Fuses and motor drives sit behind an upright 8 mm steel wall in a mobile robot, next to its wheels, which throw up water from mopped floors. A window in that wall, 160 mm wide and 120 high with 20 mm corners, lets a technician in. Design what closes it: splashes must stay out, and the fuses should be visible with it shut. Measured from the window's centre, the wall has M4 threads at x = ±60, z = ±67. The robot's floor is 79 mm below the centre, and a bracket hangs 78 mm above it. There are two windows per robot, so 120 a year.

To see the fuses through it, I make the cover of clear polycarbonate, which also survives a stone from the wheel better than acrylic. It is a flat 2 mm sheet, cut by laser, which browns the edge a little, with nothing to bend or mould.

At 176 x 148 mm it laps the window by 8 mm at each end and 14 mm above and below, where the screws are. That leaves 5 mm to the floor and 4 mm to the bracket. The corners are rounded to 12 mm. Four 4.5 mm holes take M4 screws with some play for the threads' scatter. It has no seal: a flat lap turns splashes away, but it wouldn't hold back a jet.

The model, in build123d:

```python
"""Service cover. Keeps what the wheels throw up from the fuses and motor drives; the fuses are seen through it.
It is drawn lying flat: the origin is at the window's centre on the wall's outer face, y points up the wall and z away from it."""

from build123d import *

RIM_T = 2
CLEAR = {3: 3.4, 4: 4.5, 5: 5.5, 6: 6.6, 8: 9, 10: 11}  # clearance holes, ISO 273
SERVICE_COVER, SERVICE_SCREWS = (176, 148), (60, 67)
SIDES = (-1, 1)  # left, right


def quad(x, y):
    return [(i * x, j * y) for i in SIDES for j in SIDES]


def holes(d, places):
    """Round holes in the sketch at hand. A hole of a thread's own diameter is tapped."""
    with Locations(*places):
        Circle(d / 2, mode=Mode.SUBTRACT)


with BuildPart() as cover:
    with BuildSketch():
        RectangleRounded(*SERVICE_COVER, 12)
        holes(CLEAR[4], quad(*SERVICE_SCREWS))
    extrude(amount=RIM_T)

result = cover.part
```
